The upper front of a laboratory instrument shows a touch screen and closes the space round a sensitive balance. Design the panel for it.

- Datum: middle of the lower edge, on the foremost plane.
- Height 112 mm, from the chamber roof to the top of the lid.
- Welded between side panels whose inner faces are at ±123.8 mm and whose front edges stand 33 mm behind the foremost plane. Roof and lid will be cut to follow this panel.
- Screen: module 124 x 74 mm, picture about 95 x 54 mm, centred 59 mm up. It has four holes for M3, 116 mm apart across and 60 mm in height. No fixings may show in front.
- A finger presses the screen with about 5 N.
- Damp hands, wiping with mild detergent.
- The press brake's inside radius equals the sheet thickness.
- 200 a year.

The screen needs a flat seat, while the side panels start 33 mm further back. Three facets join the two with only two bends: a flat face 156 mm wide, then a wing at 35 degrees on each side, since 47 mm x tan 35° = 33 mm.

The flat leaves 16 mm beside the 124 mm module, so its studs stay clear of the bends. The window is 100 x 58 mm, about 2 mm larger than the picture all round, and its edge hides the module's border.

I use 1.2 mm steel DC01, laser cut, bent, welded at the sides and powder coated. It takes weld studs on the back, so no screw head shows, and the coat stands up to wiping.

The model, in CadQuery:

```python
"""Head front. The origin lies 121 mm behind the brief's datum, level with the lower edge."""

from math import cos, radians, sin, tan
import cadquery as cq

HALF = 125
Z_HEAD = 383
Z_TOP = 495
SKIN = 1.2
INNER = HALF - SKIN
FACE_Y, FACE_HALF, FACET = -121, 78, 35
WINDOW, Z_SCREEN = (100, 58), 442

# The middle of the sheet ends at x = INNER, and its ends are cut square.
fold = SKIN * tan(radians(FACET / 2))
y_end = FACE_Y + SKIN / 2 + (INNER - FACE_HALF + fold / 2) * tan(radians(FACET))
dx = SKIN / 2 * sin(radians(FACET))
dy = SKIN / 2 * cos(radians(FACET))

# The bends have an inside radius of one sheet thickness.
x_bend, y_bend = FACE_HALF - 2 * fold, FACE_Y + 2 * SKIN

head = (
    cq.Workplane("XY")
    .moveTo(0, FACE_Y)
    .lineTo(x_bend, FACE_Y)
    .tangentArcPoint((x_bend + 4 * dx, y_bend - 4 * dy), relative=False)
    .lineTo(INNER + dx, y_end - dy)
    .lineTo(INNER - dx, y_end + dy)
    .lineTo(x_bend + 2 * dx, y_bend - 2 * dy)
    .tangentArcPoint((x_bend, FACE_Y + SKIN), relative=False)
    .lineTo(0, FACE_Y + SKIN)
    .close()
    .extrude(Z_TOP - Z_HEAD)
    .mirror("YZ", union=True)
)

window = (
    cq.Workplane("XZ", origin=(0, FACE_Y, Z_SCREEN - Z_HEAD))
    .rect(*WINDOW)
    .extrude(-SKIN)
)

result = head.cut(window)
```
